A guided cart charges from a sprung shoe beside its track. The contact block sits on a small steel plate that must stand clear of the cart's side; your part holds that plate out from the frame. 25 a year.

Heights are from the floor. The frame's side rail is S235 tube from 230 to 280 mm, with its outer face flat from 235 to 275 mm. The plate is also S235, 90 wide and 70 high, from 200 to 270 mm, with its back 58 mm out from the rail's face. Below 228 mm the space behind the plate must stay open for a 17 mm cable and a screwdriver.

The shoe rubs along the cart as it arrives. The worst load is somebody stepping on the block: 1,000 N down, 79 mm out from the rail.

This is a short bracket between two steel faces, so a piece of stock tube, sawn square and welded at both ends, is enough. I choose S235 tube 60 wide, 30 high and 4 wall, cut to 58 mm.

It sits between 238 and 268 mm. That keeps it on the rail's flat face with room for a weld above and below, just under the plate's top edge, and 10 mm above the space kept for the cable.

The 60 mm side lies along the cart, because the shoe drags the block that way. A person's weight gives 1,000 N × 79 mm = 79 N m at the rail. The section modulus is 5,600 mm³, so the stress is 14 MPa. A closed tube also resists twisting when the load lands at one end of the block.

The model, in build123d:

```python
"""Collector arm. x runs out from the rail's outer face, y along the cart, and z up from the tube's middle, which is 253 mm above the floor."""

import math
from build123d import *

TUBE_BEND = 2  # inside corner radius of all hollow sections
HALF_WIDTH = 455
STRAP_TUBE = (60, 30, 4)
COLLECTOR_X = 513


def polar(r, angle):
    return r * math.cos(math.radians(angle)), r * math.sin(math.radians(angle))


def tube(section, length, start=0, end=0):
    """A hollow section along x from 0, with its ends mitred about z by these angles."""
    wide, high, wall = section
    with BuildSketch(Plane.YZ.offset(-wide)) as outline:
        RectangleRounded(wide, high, wall + TUBE_BEND)
        RectangleRounded(wide - 2 * wall, high - 2 * wall, TUBE_BEND, mode=Mode.SUBTRACT)
    extrude(outline.sketch, length + 2 * wide)
    split(bisect_by=Plane((0, 0, 0), z_dir=(*polar(1, -start), 0)), keep=Keep.TOP)
    split(bisect_by=Plane((length, 0, 0), z_dir=(*polar(1, end), 0)), keep=Keep.BOTTOM)


with BuildPart() as p:
    tube(STRAP_TUBE, COLLECTOR_X - HALF_WIDTH)

result = p.part
```
